The undriven end of an awning's roller needs a cap that carries the tube on a fixed 13.7 mm steel pin, at up to 145 N and 17 rpm, outdoors. With the tube's end face as zero, the pin reaches 9 mm into the tube, and a clip on it, 23 mm across, has its inner face 16.1 mm outside; the steel tube has eight flats, 65.2 mm apart inside and 70 mm over the outer corners, with inside corner radii of 13.2 mm, and a cord groove, open at the end, that bulges inward 7.2 mm wide to 24.5 mm from the axis. The roller is lowered into place from above past two screw heads, 11.5 mm across, at 22 mm to either side of the axis and reaching to 12.4 mm outside the tube; 4,000 caps are needed a year.

The cap has to turn with the tube, run on the pin and keep the cord in its groove. It is moulded in glass-filled nylon, PA6-GF30.

A plug 28 mm long follows the tube's inside with 0.2 mm of play on each face, and a notch fits over the cord groove, so the cap can't slip round. Ribs 1.8 mm thick join its 2.5 mm rim to a 20 mm hub. A 72 mm flange meets the tube's end and shuts the groove.

The bore is 14 mm at the tube's end and opens by 0.7 degrees both ways, so each half of the mould can draw its core. The hub runs out to 15.5 mm, 0.6 mm from the clip; the clip keeps the cap in the tube without a fastener. At 20 mm across, the hub passes down between the screw heads. A skirt round it ends at 11.5 mm and clears them by 0.9 mm.

The part in CadQuery (millimetres):

```python
"""Idle cap."""

from math import cos, radians, tan
import cadquery as cq

CAVITY_TOP = 13
DRAFT = 1
WALL = 3
PIVOT_D = 14
PIVOT_CLIP_Z = CAVITY_TOP + 0.6
ROLLER_D, ROLLER_T, ROLLER_CORNER = 70, 0.8, 14
ROLLER_END = 31
CORNER_R = ROLLER_D / 2 - ROLLER_CORNER
FLAT_R = CORNER_R * cos(radians(22.5)) + ROLLER_CORNER
GROOVE_D = 5.6
GROOVE_R = FLAT_R - 5.3
CAP_L, CAP_FLANGE_D, CAP_FLANGE_T = 28, 72, 2.5
PLASTIC_WALL, PLASTIC_DRAFT, PLUG_PLAY = 2.5, 0.7, 0.2
MOTOR_HEAD_Z = 19.5
CLIP_T = 1.3  # DIN 6799


def lean(length, angle=DRAFT):
    """How far a drafted side moves over a length."""
    return abs(length) * tan(radians(angle))


def between(low, high):
    """A solid from one sketch at z = 0 to another at the plug's end."""
    return cq.Workplane().placeSketch(low, high.moved(cq.Location(cq.Vector(0, 0, CAP_L)))).loft(ruled=True)


def octagon(flat, corner):
    """The tube's rounded section, with flats facing x and y."""
    return cq.Sketch().regularPolygon(flat / cos(radians(22.5)), 8, 22.5).vertices().fillet(corner)


def groove(low, high):
    """The groove's slot, from its width at z = 0 to its width at the plug's end."""
    slot = between(cq.Sketch().slot(10, low, 90), cq.Sketch().slot(10, high, 90))
    return slot.translate((0, GROOVE_R + 5, 0))


def turned(points):
    """A solid of revolution about z from (radius, z) points."""
    return cq.Workplane("XZ").polyline(points).close().revolve(360, (0, 0, 0), (0, 1, 0))


def roller_plug(hub_d):
    """Fills the tube's section and is keyed by its corners and groove; a rim, ribs and a hub, open at both ends until the flange gives them a floor"""
    corner, notch = ROLLER_CORNER - ROLLER_T - PLUG_PLAY, GROOVE_D + 2 * (ROLLER_T + PLUG_PLAY)
    flat = FLAT_R - ROLLER_T - PLUG_PLAY
    inset = lean(CAP_L, PLASTIC_DRAFT)
    plug = between(octagon(flat, corner), octagon(flat - inset, corner - inset))
    plug = plug.cut(groove(notch, notch + 2 * inset))

    pocket_flat, pocket_corner = flat - PLASTIC_WALL, corner - PLASTIC_WALL
    pocket_notch = notch + 2 * PLASTIC_WALL
    pockets = between(
        octagon(pocket_flat - inset, pocket_corner - inset),
        octagon(pocket_flat, pocket_corner),
    )
    pockets = pockets.cut(groove(pocket_notch + 2 * inset, pocket_notch))
    pockets = pockets.cut(turned([(0, 0), (hub_d / 2 + inset, 0), (hub_d / 2, CAP_L), (0, CAP_L)]))
    rib = (
        cq.Workplane("YZ")
        .polyline([(-0.9 - inset, 0), (0.9 + inset, 0), (0.9, CAP_L), (-0.9, CAP_L)])
        .close()
        .extrude(ROLLER_D / 2, both=True)
    )
    for angle in (0, 45, 90, 135):
        pockets = pockets.cut(rib.rotate((0, 0, 0), (0, 0, 1), angle))
    return plug.cut(pockets)


nose = PIVOT_CLIP_Z + CLIP_T + 0.6 - ROLLER_END
skirt_end = MOTOR_HEAD_Z - ROLLER_END
skirt_lean = lean(skirt_end + CAP_FLANGE_T)
hub_r = PIVOT_D / 2 + WALL

# A flange that meets the tube's end and shuts the groove, with the skirt and the hub below it
# The skirt ends short of the two screw heads, so it clears them as the roller is lowered
flange = turned([
    (0, 0),
    (CAP_FLANGE_D / 2, 0),
    (CAP_FLANGE_D / 2, -CAP_FLANGE_T),
    (CAP_FLANGE_D / 2 - skirt_lean, skirt_end),
    (CAP_FLANGE_D / 2 - PLASTIC_WALL + skirt_lean, skirt_end),
    (CAP_FLANGE_D / 2 - PLASTIC_WALL, -CAP_FLANGE_T),
    (hub_r, -CAP_FLANGE_T),
    (hub_r - lean(nose + CAP_FLANGE_T), nose),
    (0, nose),
])

# A moulded bore, narrowest at z = 0
bore = turned([
    (0, nose),
    (PIVOT_D / 2 + lean(nose, PLASTIC_DRAFT), nose),
    (PIVOT_D / 2, 0),
    (PIVOT_D / 2 + lean(CAP_L, PLASTIC_DRAFT), CAP_L),
    (0, CAP_L),
])

result = roller_plug(PIVOT_D + 2 * WALL).union(flange).cut(bore)
```
